We need 300,000 swinging arms a year for a screen door roller that works outdoors in a rail 10.5 mm wide. Measured from the wheel's axle, the arm carries a 25.4 × 6.4 mm wheel on a pin (journal 4.3 × 6.8 mm, 3.3 mm tails spread at assembly); a 1.5 mm tab hinged 37 mm behind and 2 mm below, with 1.8 mm lugs spanning 9.6 mm and shoulders 6.88 mm wide that must drag lightly; and a spring foot 7.2 mm wide, 7 mm below and 15 to 31 mm behind, with a 2.2 mm hole at 20 mm. It rocks under the rail's flat roof from 15 to 48 degrees nose down, where 5.3 mm of lift at the hinge must move the wheel 13 mm, and at 60 degrees it stops the level tab against 10 N applied 11.2 mm behind the hinge; the wheel load reaches 54 N, which puts 137 N on the hinge.

Two bearing points, a spring seat and a stop can all come from one strip, so I stamp a U from 0.6 mm DC01 and zinc plate it. It is 10 mm wide. The cheeks' humps have a 14 mm radius, centred 28 mm behind the axle and 1.2 mm above it, which turns 5.3 mm at the hinge into 13.2 mm at the wheel.

Dimples 1 mm deep bring the bearing faces to 6.8 mm apart, so the tab's shoulders are pinched by 0.04 mm a side and the pin's spread ends lie below the surface. Their holes are 3.5 mm for the pin and 2.5 mm for the lugs.

The web gives the spring a flat 7.6 mm wide. From its rear a tongue bends up to stand square under the tab, 2.6 mm from the hinge. It carries 10 × 11.2 / 2.6 = 43 N on a 2.4 × 0.6 mm tip, only 30 MPa. One cheek is folded shut last, over pin and lugs.

CAD program (FreeCAD, mm):

```python
"""Housing."""

import FreeCAD as App
import Part
from FreeCAD import Vector
from math import asin, atan2, cos, degrees, radians, sin, tan

SHEET, FOLD_R, WIDTH = 0.6, 0.6, 10
NOSE_R, HUMP_R, CORNER_R = 6, 14, 2.5
HUMP, PIVOT = Vector(28, 0, 1.2), Vector(37, 0, -2)
WEB_FRONT, WEB_REAR, WEB_TOP, RUN_OUT = 14.5, 32.5, -7, 1.5
DIMPLE_FLANK, DIMPLE_DEPTH, DIMPLE_R, DIMPLE_BRIM = 1.5, 1, 0.6, 0.4
AXLE_FLOOR_D, LUG_FLOOR_D, LUG_HOLE_D = 5.4, 4, 2.5
TONGUE_ROOT_W, TONGUE_TIP_W, TONGUE_FLAT = 7, 2.4, 0.3  # the outward stop
RIVET_PLAY = 0.2
AXLE_TAIL_D = 3.3
TAB_T = 1.5
RIVET_X = 20
RIVET_D = 2
ARM_STOP = 60


def polar(length, angle):
    return Vector(length * cos(radians(angle)), 0, length * sin(radians(angle)))


def arc(centre, start, end):
    """The shorter arc about centre from start to end."""
    middle = (start + end - centre * 2).normalize() * (start - centre).Length
    return Part.Arc(start, centre + middle, end).toShape()


WEB_W, FOLD_TOP = WIDTH - 2 * (SHEET + FOLD_R), WEB_TOP + FOLD_R
DIMPLES = [(Vector(0, 0, 0), AXLE_FLOOR_D, AXLE_TAIL_D + RIVET_PLAY), (PIVOT, LUG_FLOOR_D, LUG_HOLE_D)]
SLOPE = degrees(atan2(HUMP.z, HUMP.x) + asin((HUMP_R - NOSE_R) / HUMP.Length))
TONGUE_ANGLE = 90 - ARM_STOP
TONGUE = (PIVOT - Vector(WEB_REAR + TONGUE_FLAT, 0, FOLD_TOP)).dot(polar(1, TONGUE_ANGLE)) - TAB_T / 2


def dimple(floor_d, hole_d):
    rim = floor_d / 2 + DIMPLE_FLANK
    flank = atan2(DIMPLE_DEPTH, DIMPLE_FLANK)
    normal = Vector(sin(flank), cos(flank), 0)
    small, large = DIMPLE_R, DIMPLE_R + SHEET
    # Centres of the bends at the floor and at the rim
    top = Vector(floor_d / 2 - small * tan(flank / 2), DIMPLE_DEPTH - small, 0)
    foot = Vector(rim + large * tan(flank / 2), large, 0)
    outer_start, outer_end = top + normal * small, foot - normal * large
    inner_start, inner_end = foot - normal * small, top + normal * large
    profile = Part.Wire([
        Part.makeLine(Vector(hole_d / 2, DIMPLE_DEPTH, 0), Vector(top.x, DIMPLE_DEPTH, 0)),
        arc(top, Vector(top.x, DIMPLE_DEPTH, 0), outer_start),
        Part.makeLine(outer_start, outer_end),
        arc(foot, outer_end, Vector(foot.x, 0, 0)),
        Part.makePolygon([
            Vector(foot.x, 0, 0),
            Vector(rim + DIMPLE_BRIM, 0, 0),
            Vector(rim + DIMPLE_BRIM, SHEET, 0),
            Vector(foot.x, SHEET, 0),
        ]),
        arc(foot, Vector(foot.x, SHEET, 0), inner_start),
        Part.makeLine(inner_start, inner_end),
        arc(top, inner_end, Vector(top.x, DIMPLE_DEPTH + SHEET, 0)),
        Part.makePolygon([
            Vector(top.x, DIMPLE_DEPTH + SHEET, 0),
            Vector(hole_d / 2, DIMPLE_DEPTH + SHEET, 0),
            Vector(hole_d / 2, DIMPLE_DEPTH, 0),
        ]),
    ])
    return Part.Face(profile).revolve(Vector(0, 0, 0), Vector(0, 1, 0), 360)


def cheek():
    # Centre of the rear corner, which touches the lower edge and the hump
    corner_z = CORNER_R - NOSE_R
    reach = HUMP_R - CORNER_R
    corner = Vector(HUMP.x + (reach**2 - (corner_z - HUMP.z) ** 2) ** 0.5, 0, corner_z)
    corner_end = HUMP + (corner - HUMP) * (HUMP_R / reach)
    hump_top = HUMP + polar(HUMP_R, 90 + SLOPE)
    nose_top = polar(NOSE_R, 90 + SLOPE)
    outline = Part.Wire([
        Part.makePolygon([
            Vector(0, 0, -NOSE_R),
            Vector(WEB_FRONT - RUN_OUT, 0, -NOSE_R),
            Vector(WEB_FRONT, 0, FOLD_TOP),
            Vector(WEB_REAR, 0, FOLD_TOP),
            Vector(WEB_REAR + RUN_OUT, 0, -NOSE_R),
            Vector(corner.x, 0, -NOSE_R),
        ]),
        arc(corner, Vector(corner.x, 0, -NOSE_R), corner_end),
        arc(HUMP, corner_end, hump_top),
        Part.makeLine(hump_top, nose_top),
        arc(Vector(0, 0, 0), nose_top, Vector(0, 0, -NOSE_R)),
    ])
    plate = Part.Face(outline).extrude(Vector(0, SHEET, 0))
    for at, floor_d, hole_d in DIMPLES:
        opening = Part.makeCylinder(floor_d / 2 + DIMPLE_FLANK + DIMPLE_BRIM, SHEET, at, Vector(0, 1, 0))
        plate = plate.cut(opening).fuse(dimple(floor_d, hole_d).translated(at))
    return plate.translated(Vector(0, -WIDTH / 2, 0))


def web():
    # Stop tongue, bent up to stand square under the tab
    bend = Vector(WEB_REAR + TONGUE_FLAT, 0, FOLD_TOP)
    inner_end = bend + polar(FOLD_R, TONGUE_ANGLE - 90)
    outer_end = bend + polar(FOLD_R + SHEET, TONGUE_ANGLE - 90)
    profile = Part.Wire([
        Part.makePolygon([
            Vector(bend.x, 0, WEB_TOP),
            Vector(WEB_FRONT, 0, WEB_TOP),
            Vector(WEB_FRONT, 0, WEB_TOP - SHEET),
            Vector(bend.x, 0, WEB_TOP - SHEET),
        ]),
        arc(bend, Vector(bend.x, 0, WEB_TOP - SHEET), outer_end),
        Part.makeLine(outer_end, inner_end),
        arc(bend, inner_end, Vector(bend.x, 0, WEB_TOP)),
    ])
    root = Part.Face(profile).translated(Vector(0, -TONGUE_ROOT_W / 2, 0)).extrude(Vector(0, TONGUE_ROOT_W, 0))
    tip = inner_end + polar(TONGUE, TONGUE_ANGLE)
    outline = Part.makePolygon([
        inner_end + Vector(0, -TONGUE_ROOT_W / 2, 0),
        tip + Vector(0, -TONGUE_TIP_W / 2, 0),
        tip + Vector(0, TONGUE_TIP_W / 2, 0),
        inner_end + Vector(0, TONGUE_ROOT_W / 2, 0),
        inner_end + Vector(0, -TONGUE_ROOT_W / 2, 0),
    ])
    tongue = Part.Face(outline).extrude(polar(SHEET, TONGUE_ANGLE - 90))
    # Flat between the folds
    flat = Part.makeBox(WEB_REAR - WEB_FRONT, WEB_W, SHEET, Vector(WEB_FRONT, -WEB_W / 2, WEB_TOP - SHEET))
    rivet_hole = Part.makeCylinder((RIVET_D + RIVET_PLAY) / 2, SHEET, Vector(RIVET_X, 0, WEB_TOP - SHEET))
    return flat.fuse(root).fuse(tongue).cut(rivet_hole)


def folded_cheek():
    section = Part.makePolygon([
        Vector(WEB_FRONT, -WEB_W / 2, WEB_TOP - SHEET),
        Vector(WEB_REAR, -WEB_W / 2, WEB_TOP - SHEET),
        Vector(WEB_REAR, -WEB_W / 2, WEB_TOP),
        Vector(WEB_FRONT, -WEB_W / 2, WEB_TOP),
        Vector(WEB_FRONT, -WEB_W / 2, WEB_TOP - SHEET),
    ])
    fold = Part.Face(section).revolve(Vector(0, -WEB_W / 2, FOLD_TOP), Vector(-1, 0, 0), 90)
    return fold.fuse(cheek())


floor, near = web(), folded_cheek()
far = near.mirror(Vector(0, 0, 0), Vector(0, 1, 0))
housing = floor.fuse(near).fuse(far).removeSplitter()

result = housing
Part.show(result)
```
